Motor leads rise from a motor housing into an electronics tray screwed on top. The joint round that opening must keep hose water out, and the leads must not touch metal edges.

Heights are from the housing's flat top, centred on the opening.
- Housing: opening 18 x 11 mm, corner radius 3.5 mm.
- Tray: recess in its underside, 25.2 x 18.2 mm and 1.5 mm deep. Above it an opening of about 18 x 11 mm runs up to 4.75 mm.
- A circuit board lies 14.75 mm up.
- Leads: three of 1.8 mm, one of 3 mm, one of 1.4 mm. They arrive with plugs fitted, the largest 16 x 9 mm, which must pass through the finished piece.

The tray's screws pull it flat on the housing. The metal reaches about 97 °C. One per unit, 6,000 a year.

Silicone stands the 97 °C and stretches enough to let a 16 x 9 mm plug through an opening that narrows from 15.6 x 8.6 mm to 15.4 x 8.4 mm. The piece is moulded in one, as a flange with a sleeve above and a collar below.

The flange does the sealing. It is 1.9 mm thick in a 1.5 mm recess, so the tray squeezes it by 0.4 mm, or 21 %. At 23.4 x 16.4 mm it leaves about 0.9 mm all round in the recess for the rubber to spread into, and it still covers 2.7 mm of the housing round the opening.

The sleeve fills the tray's opening and rises to 8.25 mm. That is 3.5 mm above the tray's edge and well below the board, so the leads bend over rubber and not over metal. Its wall is 1.2 mm thick, thin enough to give way to the plugs.

The collar guards the leads from the housing's opening. Flange and sleeve alone would end at the housing's flat top and leave that opening bare, in a wall up to 4.1 mm thick, and a lead pulled tight inside the motor could rub on its lower edge. The collar is 17.6 x 10.6 mm outside, 0.2 mm clear of the opening all round, with a wall of about 1 mm. The plugs go through it before it is set in the housing, while it is still free to stretch.

The housing's inside is a round bore of 62.5 mm, so its wall is 2.75 mm thick in the middle of the opening and 4.1 mm at the ends. The collar's end follows that curve and stands 0.75 mm past the edge, 3.5 mm down in the middle and 4.8 mm at the ends. A straight end 5 mm down would reach about 0.7 mm into the bend of the 3 mm lead, which comes from the motor's rear; on the curved end that lead just rests.

The model, in CadQuery:

```python
"""Lead grommet. The housing's flat top lies at z = 68.25, and the opening's centre at x = 0, y = 126."""

import cadquery as cq

FLANGE_W = 68.5
AXIS_Z = FLANGE_W / 2
BODY_W = 68
DRAFT = 1
DECK_Z = AXIS_Z + BODY_W / 2
LEAD_Y = 126
LEAD_SLOT = (18, 11)
LEAD_SLOT_R = 3.5
GROMMET_FLANGE = (24, 17)
GROMMET_T = 1.9
GROMMET_TOP = 76.5
GROMMET_WALL = 1.2
SHIELD_SPIGOT_D = 62.5  # the housing's bore under the opening
COLLAR_L, COLLAR_PLAY, COLLAR_PAST = 5, 0.2, 0.75  # length before its end is curved, gap all round, and how far it stands into the bore


def rounded(size, radius, grow=0):
    return cq.Sketch().rect(size[0] + 2 * grow, size[1] + 2 * grow).vertices().fillet(radius + grow)


def drafted(sketch, z0, z1, angle=DRAFT):
    """A prism that has the sketch's size at z0 and narrows towards z1."""
    return cq.Workplane("XY", origin=(0, LEAD_Y, z0)).placeSketch(sketch).extrude(z1 - z0, taper=angle)


flange = drafted(rounded(GROMMET_FLANGE, 5, -0.3), DECK_Z, DECK_Z + GROMMET_T)
neck = drafted(rounded(LEAD_SLOT, LEAD_SLOT_R), DECK_Z + GROMMET_T, GROMMET_TOP)
collar = drafted(rounded(LEAD_SLOT, LEAD_SLOT_R, -COLLAR_PLAY), DECK_Z, DECK_Z - COLLAR_L)  # collar in the housing's opening
opening = drafted(rounded(LEAD_SLOT, LEAD_SLOT_R, -GROMMET_WALL), GROMMET_TOP, DECK_Z - COLLAR_L, 0.5)

# the collar's end follows the housing's bore
bore = (
    cq.Workplane("XZ", origin=(0, LEAD_Y, AXIS_Z))
    .circle(SHIELD_SPIGOT_D / 2 - COLLAR_PAST)
    .extrude(10, both=True)
)

result = flange.union(neck).union(collar).cut(opening).cut(bore)
```
